A crank on a robot's elbow turns on two taper roller bearings. Their inner rings slide on a fixed shaft and are clamped by a nut; this ring keeps them apart and, with a shim, sets the preload.

- Shaft: 24.99 mm.
- Facing ends of the inner rings: nominally 6.0 mm apart, and up to some tenths more with the bearings' tolerances. Each end face spans 25 to about 30 mm.
- Shim: 25 x 35 mm, bought 1.25 mm thick, peeled in 0.025 mm layers. It shares the gap.
- The outer rings are already pressed in when the ring goes on; their smallest bore is 37 mm. It must come out again for adjustment.
- Runs in grease; pure axial clamping.
- 400 needed yearly.

Preload is set by the shim, so the spacer itself can be a plain ring of fixed length. I make it 5.5 mm long. With the shim it fills anything up to 6.75 mm, which covers the nominal 6.0 mm and the bearings' scatter, and at nominal 0.5 mm of shim remains.

The outside is 30 mm, enough to back the inner rings' faces fully, yet 7 mm smaller than the bore it must pass. The ring can therefore be slid out and back with the outer rings in place. The bore is 25.1 mm, a free fit on the shaft, and a 0.5 mm chamfer at one end helps it on.

The shim doesn't fit as specified. At 35 mm it stands 2.5 mm all round past this ring and the inner ring's face, where the bearing's cage turns and can rub on it; bearing tables allow a shoulder of only about 30 mm there. I ask the shim's designer to order it as 25 x 30 mm, in the same thickness and layers. It then ends flush with this ring, which backs it over its whole face. No crank may be assembled with the 35 mm shim.

C45 bar is turned to size and the ends are ground, since any error in parallelism would tilt the bearings.

CAD program (CadQuery, mm):

```python
"""Crank spacer."""

import cadquery as cq

LEAD = 0.5  # lead-in chamfers
CRANK_BEARING = (25, 47, 15, 11.5)
CRANK_SHOULDER = (165, 171)
SHIM = 0.5


def turned(*profile):
    """A body of revolution about z from its half section, in diameters and levels."""
    return (
        cq.Workplane("XZ")
        .polyline([(d / 2, z) for d, z in profile])
        .close()
        .revolve(360, (0, 0), (0, 1))
    )


result = turned(
    (30, CRANK_SHOULDER[0]),
    (30, CRANK_SHOULDER[1] - SHIM),
    (CRANK_BEARING[0] + 0.1, CRANK_SHOULDER[1] - SHIM),
    (CRANK_BEARING[0] + 0.1, CRANK_SHOULDER[0] + LEAD),
    (CRANK_BEARING[0] + 1, CRANK_SHOULDER[0]),
)
```
